- Carries both main wheels of a 25 kg unmanned aeroplane and springs its landings. 12 a year.
- Datum: underside of the fuselage floor, on the centreline; x sideways, y aft, z up.
- Floor: four M6 bolts at x ±55, y ±15. The belly opening is 54 mm long fore and aft.
- Belly cover: two M4 screws from below at x ±22, y 0.
- Stub axles: centres at z −160. Each has an M8 shank, a 16 mm collar that seats at x ±355, and a nut inside, 15 mm over its corners.
- Tyres: 124 mm in diameter, mid-planes at x ±386.
- Worst case: set down level at 2 m/s, 50 J over two wheels. They may rise 70 mm at most, to save the propeller.
- Grass, grit and rain.

Fifty joules within 70 mm asks for a long, strong spring, and one bent strip gives it without any sliding parts. It is 7075-T6 plate, 10 mm thick. At an estimated 15 N/mm a leg, 25 J takes 58 mm and 870 N. The upper bend starts at x 99, so it sees 870 × 287 / 833 = 300 MPa, or up to 415 if the floor grips it stiffly. If the floor gives no support outside the bolts, the section through their holes sees 870 × 331 / 613 = 470 MPa. The plate yields at 460 or more, so a drop test must decide.

The strip is 50 mm wide at the floor and tapers to 24 at the lower bend, as the moment falls. 

This temper cracks in tight bends. All four have an 80 mm inside radius, which stretches the outer fibre by 1 / 17 = 5.9 %, against 7 to 9 at break. That is still tight: handbooks ask for 9 thicknesses or more for a right-angle bend in this plate, and these have 8. So a trial strip is bent first, and every strip's bends are checked with dye penetrant. If they crack, the strip must be bent annealed and hardened to T6 afterwards. The blank lies along the grain, and its edges are broken 0.3 mm before bending so that no crack starts there.

So large a bend isn't finished at axle height. Both faces are therefore milled flat there for collar and nut, leaving 8 mm, with a 10 mm run-out radius inside.

The part in FreeCAD (millimetres):

```python
"""Gear bow. The origin is on the strip's underside, so the floor's underside, the brief's datum, is at z = 10."""

from math import cos, radians, sin, tan
import FreeCAD as App
import Part
from FreeCAD import Vector

FLOOR_Z = 222
MAIN_TYRE = (124, 42)
BOW_T, BOW_FLAT, BOW_X, BOW_SLOPE, BOW_W = 10, 119, 355, 25, (50, 24)
BOW_R = 8 * BOW_T  # the hard plate is bent cold, across its grain
BOW_EDGE = 0.3  # the cut edges are dressed and broken before bending, so that no crack starts at them
AXLE_SEAT_T, AXLE_SEAT_CUT, AXLE_SEAT_R = 8, 1.5, 10  # flats for the axle's collar and nut: metal left, depth outside, run-out inside
BOW_BOLTS, BELLY_SCREW_X = [(x, y) for x in (55, -55) for y in (15, -15)], 22
AXLE_COLLAR = (16, 8)
AXLE_HOLE = 8.2
FAR = 3000
CLEAR = {2.2: 2.4, 2.9: 3.2, 3: 3.4, 4: 4.5, 5: 5.5, 6: 6.6}


def holes(d, points):
    return [Part.makeCylinder(d / 2, FAR, Vector(x, y, -FAR / 2)) for x, y in points]


def k_factor(r, thick):
    return 0.38 if r <= thick else 0.43 if r <= 3 * thick else 0.5


def allowance(angle, r, thick):
    return radians(abs(angle)) * (r + thick * k_factor(r, thick))


def bend_lines(runs, angles, r, thick):
    """The middle of each bend in the blank, and the blank's end, from the lengths between the outside corners."""
    lines, x = [], runs[0]
    for run, angle in zip(runs[1:], angles):
        setback, half = (r + thick) * tan(radians(abs(angle) / 2)), allowance(angle, r, thick) / 2
        lines.append(x - setback + half)
        x += run + 2 * (half - setback)
    return lines, x


def fold(blank, thick, bends, r):
    strip = blank.extrude(Vector(0, 0, thick))
    parts, at, start = [], App.Placement(), -FAR
    for line, angle in [*bends, (FAR, 0)]:
        half, pivot = allowance(angle, r, thick) / 2, thick + r if angle > 0 else -r
        end = line - half
        leg = strip.common(Part.makeBox(end - start, 2 * FAR, 2 * FAR, Vector(start, -FAR, -FAR))).Solids[0]
        parts.append(leg.transformed(at.toMatrix()))
        if angle:
            edge = [f for f in leg.Faces if abs(f.CenterOfMass.x - end) < 1e-4][0]
            bend = edge.revolve(Vector(end, 0, pivot), Vector(0, -angle, 0), abs(angle))
            parts.append(bend.transformed(at.toMatrix()))
            turn = App.Placement(Vector(end, 0, pivot), App.Rotation(Vector(0, 1, 0), -angle))
            at = at * turn * App.Placement(Vector(-line - half, 0, -pivot), App.Rotation())
            start = line + half
    return parts[0].multiFuse(parts[1:]).removeSplitter()


AXLE_Z = MAIN_TYRE[0] / 2
BOW_ANGLES = (-BOW_SLOPE, BOW_SLOPE - 90)
BOW_REACH, BOW_AXLE_Z = BOW_X + AXLE_SEAT_CUT - BOW_FLAT, AXLE_Z - FLOOR_Z + BOW_T
BOW_LINES, _ = bend_lines([BOW_FLAT, BOW_REACH / cos(radians(BOW_SLOPE)),
                           FLOOR_Z - BOW_REACH * tan(radians(BOW_SLOPE)) - AXLE_Z], BOW_ANGLES, BOW_R, BOW_T)


def bow_blank():
    """The left half."""
    (wide, narrow), (a, b) = BOW_W, (allowance(angle, BOW_R, BOW_T) / 2 for angle in BOW_ANGLES)
    end = BOW_LINES[1] + b + 1
    edge = [(0, wide / 2), (BOW_LINES[0] + a + 1, wide / 2), (BOW_LINES[1] - b - 1, narrow / 2), (end, narrow / 2)]
    sides = Part.makePolygon([Vector(x, y, 0) for x, y in edge[::-1]] + [Vector(x, -y, 0) for x, y in edge])
    tip = Part.Arc(Vector(end, -narrow / 2, 0), Vector(end + narrow / 2, 0, 0), Vector(end, narrow / 2, 0))
    return Part.Face(Part.Wire([*sides.Edges, tip.toShape()]))


def along_y(edge):
    ends = edge.Vertexes
    return len(ends) == 2 and abs(abs(ends[0].Y - ends[1].Y) - edge.Length) < 1e-5


inside, top = BOW_X - AXLE_SEAT_T, BOW_AXLE_Z + AXLE_COLLAR[0] / 2
bow = fold(bow_blank(), BOW_T, list(zip(BOW_LINES, BOW_ANGLES)), BOW_R)

# seat of the collar
bow = bow.cut(Part.makeBox(FAR, 2 * FAR, FAR, Vector(BOW_X, -FAR, -FAR)))

# seat of the nut, and its run-out
run_x, run_z = inside - AXLE_SEAT_R, top + AXLE_SEAT_R
run_out = Part.Arc(Vector(inside, -FAR, top),
                   Vector(run_x + AXLE_SEAT_R * cos(radians(45)), -FAR, top + AXLE_SEAT_R * sin(radians(45))),
                   Vector(run_x, -FAR, run_z))
seat = Part.makePolygon([Vector(run_x, -FAR, run_z), Vector(0, -FAR, run_z), Vector(0, -FAR, -FAR),
                         Vector(inside, -FAR, -FAR), Vector(inside, -FAR, top)])
bow = bow.cut(Part.Face(Part.Wire([*seat.Edges, run_out.toShape()])).extrude(Vector(0, 2 * FAR, 0)))

broad = [f for f in bow.Faces if f.CenterOfMass.x > 1e-3 and any(along_y(e) for e in f.Edges)]
bow = bow.makeChamfer(BOW_EDGE, [e for f in broad for e in f.Edges if not along_y(e)])
bow = bow.fuse(bow.mirror(Vector(0, 0, 0), Vector(1, 0, 0))).removeSplitter()

drills = holes(CLEAR[6], BOW_BOLTS)
drills += holes(4, [(x, 0) for x in (BELLY_SCREW_X, -BELLY_SCREW_X)])
drills.append(Part.makeCylinder(AXLE_HOLE / 2, 2 * FAR, Vector(-FAR, 0, BOW_AXLE_Z), Vector(1, 0, 0)))
for drill in drills:
    bow = bow.cut(drill)

result = bow
Part.show(result)
```
